- Keeps a pivot pin of an excavator from turning and from creeping out of its lugs.
- Pin: 24.9 mm across, of 42CrMo4 tempered to 34 HRC; its end stands 11 mm out of the lug.
- Lug: flat outer face with an M8 thread, 35 mm from the pin's centre.
- Load: a dry bush tries to drag the pin round. At 94 kN and a friction of 0.15 that is about 176 Nm, or 5 kN at the screw.
- The pin is drawn out by this piece when the joint is taken apart.
- Mud, water and knocks.
- 14 per machine, 8,400 a year.

With 8,400 a year, one flat shape for all 14 pins is worth having. I cut it by laser from 6.35 mm S355, weld it to the pin and zinc plate it.

The outline is a drop: 20 mm radius round the pin and 11 mm round the screw, joined by straight lines. That leaves 7.4 mm of steel beside the pin and 6.5 mm beside the screw.

The pin's hole is 25.2 mm, so the flag slips on. About 5 mm of the pin then stands out, and the weld bead runs round it on the outer face, leaving the inner face flat against the lug. The pin's 42CrMo4 hardens and can crack beside a cold weld, so its end is heated to about 250 °C first and cools slowly afterwards.

The screw's hole is 9 mm, to allow for a flag welded on up to 0.15 mm off centre and for a thread slightly out of place. The flag's angle on the pin needs no allowance, as the round pin turns with it until the holes meet. At 5 kN the M8 screw presses on it with 5,000/(8 x 6.35) = 98 MPa.

CAD program (CadQuery, mm):

```python
"""Flag."""

from math import acos, cos, degrees, radians, sin
import cadquery as cq

P6 = 6.35
PIN = 25
FLAG = 35


def polar(r, angle, at=(0, 0)):
    return at[0] + r * cos(radians(angle)), at[1] + r * sin(radians(angle))


t = P6
big, small = 20, 11
out = degrees(acos((big - small) / FLAG))  # direction of the tangent points

result = (
    cq.Workplane("XY")
    .moveTo(*polar(big, -out))
    .lineTo(*polar(small, -out, (FLAG, 0)))
    .threePointArc((FLAG + small, 0), polar(small, out, (FLAG, 0)))
    .lineTo(*polar(big, out))
    .threePointArc((-big, 0), polar(big, -out))
    .close()
    .moveTo(0, 0)
    .circle((PIN + 0.2) / 2)
    .moveTo(FLAG, 0)
    .circle(9 / 2)
    .extrude(t)
)
```
